This part links a deck servo to the starboard diving plane of a small boat and swings 30 degrees each way. We make one.

Take the servo shaft as x = z = 0, x aft, z up, and y outboard from the hull's middle. The servo case ends at y 41. Its horn has three arms (fore, aft, up), 6 wide, 2.5 thick and 19 long, a 9 mm hub, and screw holes at 15 mm radius; its outer face is at y 50. The M3 screw in its centre must be reachable from outboard. The plane's root is at y 79, z -63, from x -40 to 10. Its tongue points inboard: x -36 to -8, 11 long, 5.4 thick, with holes at x -29 and -15.

The hull reaches y 50 below z -25, and a lug reaches y 60 between z -62 and -90. The plane lifts 5 N either way at y 121; the servo stalls at 0.73 N m. Sun, fresh water, knocks against jetties.

The load path runs from a horn high up to a plane 63 mm lower and further out. I make it one piece, since every joint would add play. For one part that means printing, in ASA for the sun, solid, with the drum's inner face down so that the layers run along the legs.

A drum of 46 mm takes the horn in crossed slots 6.2 mm wide. Their walls carry the torque: 0.73 N m over three arms at 15 mm is 16 N each. Small screws only hold the horn in. An arched pocket in the outer face leaves an 8 mm web and opens the way to the centre screw.

Two legs of 9 x 8 mm lean outboard past the lug; the root block starts at y 65, 5 mm clear of it. At their top, 5 N on 62.5 mm is 0.31 N m, under 4 MPa even on one leg alone. The root block, 14 mm square in section, has a slot for the tongue with 0.1 mm of play on each side and 0.4 mm at its inboard end, and two screws from below.

CAD program (CadQuery, mm):

```python
"""Starboard fork. Drum, two legs and the plane's root in one, about the servo's shaft in the hull's middle plane."""

import math
import cadquery as cq

M3_CLEAR = 3.4
M3_HEAD_ROOM = 6.4
PILOT_D = 2.3  # for thread-forming screws of 2.9
PRINT_GAP = 0.4
SERVO_DEPTH = 28
SERVO_SEAT_Y = SERVO_DEPTH + 1
HORN_WIDTH = 6
HORN_HUB_D = 9
HORN_FACE = 21
HORN_SCREW_R = 15
DRUM_D, DRUM_Y, DRUM_WIDTH, DRUM_WEB, DRUM_CHIN = 46, 45, 19, 8, 11
ARCH_WIDTH, ARCH_RISE, HUB_DROP = 24, 8, 7
DRUM_HOLE_D, DRUM_HOLE_DEPTH, DRUM_HOLE_ANGLE = 4, 4, 12
FRONT_LEG = [(-17, 58.5, -4), (-19, 60, -22), (-25, 65, -41), (-34, 72, -60)]
REAR_LEG = [(17, 58.5, -4), (17, 60, -22), (13, 65, -41), (5, 72, -60)]
LEG_SECTION = (9, 8)
PLANE_LEAD_X, PLANE_Z, PLANE_Y = -40, -63, 79
PLANE_CHORD = 50
ROOT_WIDTH, ROOT_HEIGHT = 14, 14
TONGUE_START, TONGUE_LENGTH, TONGUE_DEPTH, TONGUE_THICKNESS, TONGUE_SCREWS = 4, 28, 11, 5.4, (11, 25)
UP = (0, 0, 1)
DOWN = (0, 0, -1)


def polar(radius, angle):
    return radius * math.cos(math.radians(angle)), radius * math.sin(math.radians(angle))


def hole(at, way, d, depth):
    """The body of a flat-bottomed hole, to be cut from the piece."""
    return cq.Workplane(cq.Plane(origin=at, normal=way)).circle(d / 2).extrude(depth)


def block(xs, ys, zs):
    """A box between the given limits."""
    centre = (sum(xs) / 2, sum(ys) / 2, sum(zs) / 2)
    return cq.Workplane("XY", origin=centre).box(abs(xs[1] - xs[0]), abs(ys[1] - ys[0]), abs(zs[1] - zs[0]))


def across(y):
    """The plane at y with X aft and Z up as its axes; it faces port."""
    return cq.Workplane("XZ", origin=(0, y, 0))


outer_y, horn_y = DRUM_Y + DRUM_WIDTH, SERVO_SEAT_Y + HORN_FACE
drum_ys = (DRUM_Y, outer_y)
fork = (
    across(outer_y).circle(DRUM_D / 2).extrude(DRUM_WIDTH)
    .cut(block((-DRUM_D / 2, DRUM_D / 2), drum_ys, (-DRUM_CHIN - DRUM_D, -DRUM_CHIN)))
    .cut(
        block((-ARCH_WIDTH / 2, ARCH_WIDTH / 2), drum_ys, (-HUB_DROP - DRUM_D, -HUB_DROP))
        .edges("|Y").fillet(5)
    )
)
# the arch opens the way to the horn's screw
fork = fork.cut(
    across(outer_y)
    .center(0, ARCH_RISE - DRUM_D / 2)
    .slot2D(DRUM_D, ARCH_WIDTH - 1, 90)
    .extrude(DRUM_WIDTH - DRUM_WEB)
)

leg_section = cq.Sketch().rect(*LEG_SECTION).vertices().fillet(2).reset().faces().val().outerWire()
for leg in (FRONT_LEG, REAR_LEG):
    sections = [leg_section.moved(cq.Location(point)) for point in leg]
    fork = fork.union(cq.Workplane(obj=cq.Solid.makeLoft(sections)))

fork = fork.union(
    block((PLANE_LEAD_X - 1, PLANE_LEAD_X + PLANE_CHORD + 1), (PLANE_Y - ROOT_WIDTH, PLANE_Y),
          (PLANE_Z - ROOT_HEIGHT / 2, PLANE_Z + ROOT_HEIGHT / 2))
    .edges("|Y").fillet(4)
)

# the cross horn lies in these slots and turns the drum
slot_half, slot_ys = (HORN_WIDTH + 0.2) / 2, (DRUM_Y, horn_y)
fork = (
    fork
    .cut(block((-slot_half, slot_half), slot_ys, (-DRUM_D / 2, DRUM_D / 2 + 1)))
    .cut(block((-(DRUM_D + 1) / 2, (DRUM_D + 1) / 2), slot_ys, (-slot_half, slot_half)))
    .cut(across(horn_y).circle(HORN_HUB_D / 2 + PRINT_GAP).extrude(horn_y - DRUM_Y))
    .cut(hole((0, horn_y, 0), (0, 1, 0), M3_HEAD_ROOM, DRUM_WIDTH))
)
for angle in (0, 90, 180):
    x, z = polar(HORN_SCREW_R, angle)
    fork = fork.cut(hole((x, horn_y, z), (0, 1, 0), PILOT_D, DRUM_WIDTH))
x, z = polar(DRUM_D / 2, DRUM_HOLE_ANGLE)
fork = fork.cut(
    hole((x, DRUM_Y + DRUM_WIDTH / 2, z), (-x, 0, -z), DRUM_HOLE_D, DRUM_HOLE_DEPTH)  # in the rim, aft
)

tongue_x = PLANE_LEAD_X + TONGUE_START
fork = fork.cut(
    block((tongue_x - 0.1, tongue_x + TONGUE_LENGTH + 0.1), (PLANE_Y - TONGUE_DEPTH - PRINT_GAP, PLANE_Y),
          (PLANE_Z - TONGUE_THICKNESS / 2 - 0.1, PLANE_Z + TONGUE_THICKNESS / 2 + 0.1))
)
for along in TONGUE_SCREWS:
    at = (PLANE_LEAD_X + along, PLANE_Y - TONGUE_DEPTH / 2, PLANE_Z)
    fork = fork.cut(hole(at, UP, PILOT_D, ROOT_HEIGHT / 2)).cut(hole(at, DOWN, M3_CLEAR, ROOT_HEIGHT))

result = fork
```
